At the back of the robot's base, a main switch and a brake-release handle sit behind an opening that needs a lid. Staff must get it off by hand, without tools, and it must not rattle or fall off over sills.

Measure from the robot's upright axis and the floor. The opening is 101.6 mm wide, with lower corners of 9.8 mm radius. It runs from 313.2 mm up to the next panel at 356.3. The base's outside is a cone there, from 250 mm radius at height 253 to 238 at 356, and the lid continues it. Behind it stands an upright steel plate with its face 215 mm from the axis. The plate has two 3.8 mm holes at 42 mm either side of the middle, at height 330. The handle reaches out to 232 mm at 22 mm to one side of the middle, and the switch to 220 mm on the other side. The lid is used indoors and wiped with cleaner. 1,500 a year.

No tools and no rattle suggest a magnet, since the plate behind is steel. A 6 x 3 mm magnet sits in the end of a boss that reaches in to the plate. Two tapered pegs enter the 3.8 mm holes and carry the lid's weight and any sideways knock, so the magnet only has to hold it on.

The lid is moulded in ABS with a 3 mm wall that follows the cone. Its inside clears the brake handle by about 3 mm. It is 100 mm wide, which leaves 0.8 mm at each side and along the bottom, and 0.6 mm at the top.

Boss and pegs all point straight inward, so the mould opens in one line. The magnet's boss is cored out behind its seat, because a solid one would leave a sink mark on the show face. The core alone isn't enough: the boss's wall is still 2.7 mm thick at its foot, where a 3 mm shell takes about 1.8 mm without a mark. So a groove 1 mm deep runs round the foot, and the core ends 1 mm deep in the lid's wall. Where boss and lid meet, the plastic is then 2.9 mm thick at most, no more than the lid itself. Solid pegs would be 3.8 mm thick, so they have a cross-shaped section over their whole length. Its blades taper from 1.3 mm at the foot to 0.8 mm at the tip, so that they leave the mould, and are 1.8 mm thick where they cross.

A notch 24 mm wide and 12 mm deep in the lower edge lets a finger in between the handle and the switch. With the 0.8 mm gap it is 12.8 mm high. A notch 4 mm deep would make only 4.8 mm, but a fingertip is 10 mm thick or more, and a nail doesn't reach behind a 3 mm wall. The magnet's boss sits at height 336, 6 mm above the pegs, which leaves the finger 5 mm of wall to pull on.

The model, in CadQuery:

```python
"""Switch cover. It is pulled off by the notch in its lower edge; two pegs and a magnet hold it on the upright steel plate behind it, whose face is at RISER_Y."""

import math
import cadquery as cq

WALL = 3  # moulded shells
SEAM = 0.3  # each shell stands this far back from a joint line
DRAFT = math.tan(math.radians(1))
BASE_R, FOOT_R = 250, 238
CREASE_Z = 253
FOOT_Z = 356
SWITCH_COVER = (50, 314, FOOT_Z - SEAM)
RISER_Y = 215
COVER_Z = 330
COVER_PEG_X = 42
MAGNET = (6, 3)
MAGNET_Z = 336  # above the pegs, so that a finger has room behind the notch's edge


def boss(at, way, d, length=60):
    """A drafted boss whose free end lies at the point, growing along way into its wall."""
    return cq.Workplane(
        obj=cq.Solid.makeCone(d / 2, d / 2 + length * DRAFT, length, cq.Vector(*at), cq.Vector(*way))
    )


def drum(inset=0.0):
    """The base's outer body, or what lies inset inside it."""
    lean = (BASE_R - FOOT_R) / (FOOT_Z - CREASE_Z)
    return (
        cq.Workplane("XZ")
        .polyline([
            (0, 0),
            (BASE_R - inset, 0),
            (BASE_R - inset, CREASE_Z),
            (FOOT_R - inset - 40 * lean, FOOT_Z + 40),
            (0, FOOT_Z + 40),
        ])
        .close()
        .revolve(360, (0, 0, 0), (0, 1, 0))
    )


def peg(tip):
    """A tapered peg of cross-shaped section; its blades are 0.8 thick at the tip and 1.3 at the lid's wall."""
    blade = (
        cq.Workplane("XY")
        .polyline([(0.39, -1), (0.74, 33), (-0.74, 33), (-0.39, -1)])
        .close()
        .extrude(3, both=True)
    )
    cross = blade.union(blade.rotate((0, 0, 0), (0, 1, 0), 90))
    cone = cq.Solid.makeCone(1.6, 2, 32, cq.Vector(0, 0, 0), cq.Vector(0, 1, 0))
    return cq.Workplane(obj=cone).intersect(cross).translate(tip)


def recess(d):
    """A drafted hole in line with the magnet, which ends 1 mm deep in the lid's wall."""
    return boss((0, FOOT_R + 2, MAGNET_Z), (0, -1, 0), d, FOOT_R + 2 - RISER_Y).intersect(drum(WALL - 1))


seat = (0, RISER_Y, MAGNET_Z)
half, bottom, top = SWITCH_COVER

hatch = (
    cq.Workplane("XY")
    .box(2 * half, 200, top - bottom, centered=(True, False, False))
    .edges("|Y and <Z")
    .fillet(9)
    .translate((0, 100, bottom))
)

# with a groove round the boss's foot
cavity = drum(WALL).union(recess(MAGNET[0] + 7)).cut(boss(seat, (0, 1, 0), MAGNET[0] + 3))
for x in (-COVER_PEG_X, COVER_PEG_X):
    cavity = cavity.cut(peg((x, RISER_Y - 5, COVER_Z)))

magnet = cq.Workplane("XZ", origin=seat).circle((MAGNET[0] + 0.1) / 2).extrude(-MAGNET[1])

# for a finger
notch = (
    cq.Workplane("XY")
    .box(24, 100, 22, centered=(True, False, False))
    .edges("|Y")
    .fillet(4)
    .translate((0, 200, bottom - 10))
)

result = (
    drum()
    .intersect(hatch)
    .cut(cavity)
    .cut(magnet)
    .cut(recess(MAGNET[0] - 1.6))
    .cut(notch)
)
```
